Design the straight link that ties pieces together over five places of an 8 mm grid. Datum is its middle plane and its centre place; the others lie at ±8 and ±16 mm. Slotted pins go in from either side at any place. They are 4.8 mm thick, with friction ribs 4.98 mm across. A 5.9 mm collar reaches to 3.2 mm from the middle plane on the entry side. On the far side, lips 5.4 mm across must spring out; their crowns lie 3.35 mm from the middle plane. The system's hole is 4.9 mm. Neighbours on the grid leave a room of 8.2 x 8.2 x 40 mm. The worst load is a child pushing a pin into the centre place with 50 N while the link rests on its two ends. 300,000 a year are needed in this colour.

Pins must snap in from both sides, so each of the five holes is the same from either face: 4.9 mm in the middle, with a counterbore 6.1 mm wide and 0.8 mm deep. The counterbore takes the collar on one side and lets the lips open on the other.

The beam is 39.4 mm long, 7.4 mm wide and 7.8 mm thick, which leaves play to its neighbours on the grid. I mould it in ABS, which is stiff and holds the fit of the pins. Core pins from both halves meet in the middle, so each hole opens by 0.55 degrees outward, and the sides have 1 degree of draft.

The weakest section is at the centre hole. There 50 N on a 32 mm span gives 400 N mm on about 18 mm³, or 22 MPa, roughly half of what ABS bears. Pockets 0.8 mm deep between the holes thin the thickest spots.

The part in build123d (millimetres):

```python
"""Beam 5."""

import math
from functools import cache
from build123d import *

U = 8
THICK, WIDE = 7.8, 7.4  # a beam along and across its holes
HOLE = 4.9
CBORE, CBORE_AT = 6.1, 3.1  # counterbore, and its floor from the beam's middle
CORE_DRAFT = 0.55
WAIST_R, WAIST_W, WAIST_DEEP = 3.7, 5.2, 0.8  # pocket between two holes of a beam
PLAY = 0.1  # each piece stands so far inside its grid cell
DRAFT = 1
CUT = Mode.SUBTRACT


@cache
def pin_core(mouth, land):
    """Half of a pin hole, from its middle along +z, with or without a counterbore."""
    r, end, lean = HOLE / 2, U / 2 + PLAY, math.tan(math.radians(CORE_DRAFT))
    with BuildPart() as core:
        with BuildSketch(Plane.XZ):
            Polygon((0, 0), (r, 0), *([(r, land / 2)] if land else []), *([(r + lean * (CBORE_AT - land / 2), CBORE_AT), (CBORE / 2, CBORE_AT), (CBORE / 2 + 2 * lean, end)] if mouth else [(r, end)]), (0, end), align=None)
        revolve(axis=Axis.Z)
    return core.part


def pin_holes(*places, mouths=(True, True), land=0):
    """Pin holes along each place's z; mouths: whether the upper and the lower end is counterbored."""
    with Locations(*places):
        add(pin_core(mouths[0], land), mode=CUT)
        add(pin_core(mouths[1], land), rotation=(180, 0, 0), mode=CUT)


def prism(sketch, start, end, taper=DRAFT, mode=Mode.ADD):
    """A sketch drawn from one height to another, narrowing on the way."""
    extrude(Pos(0, 0, start) * sketch, abs(end - start), dir=(0, 0, 1 if end > start else -1), taper=taper, mode=mode)


@cache
def waist():
    """The pocket between two holes, in the upper face."""
    with BuildPart() as pocket:
        with BuildSketch() as outline:
            Rectangle(U / 2, WAIST_W)
            with GridLocations(U, 0, 2, 1):
                Circle(WAIST_R, mode=CUT)
        prism(outline.sketch, -THICK / 2, WAIST_DEEP - THICK / 2, 2)
    return Rot(180, 0, 0) * pocket.part


def waists(count):
    with GridLocations(U, 0, count, 1):
        for flip in (0, 180):
            add(waist(), rotation=(flip, 0, 0), mode=CUT)


def bar_blank(holes):
    with BuildSketch() as outline:
        SlotOverall((holes - 1) * U + WIDE, WIDE) if holes > 1 else Circle(WIDE / 2)
    extrude(outline.sketch, THICK / 2, both=True, taper=DRAFT)


holes = 5
land = 0

with BuildPart() as part:
    bar_blank(holes)
    for k, place in enumerate(GridLocations(U, 0, holes, 1)):
        pin_holes(place, land=land if k in (0, holes - 1) else 0)
    if holes > 1:
        waists(holes - 1)

result = part.part
```
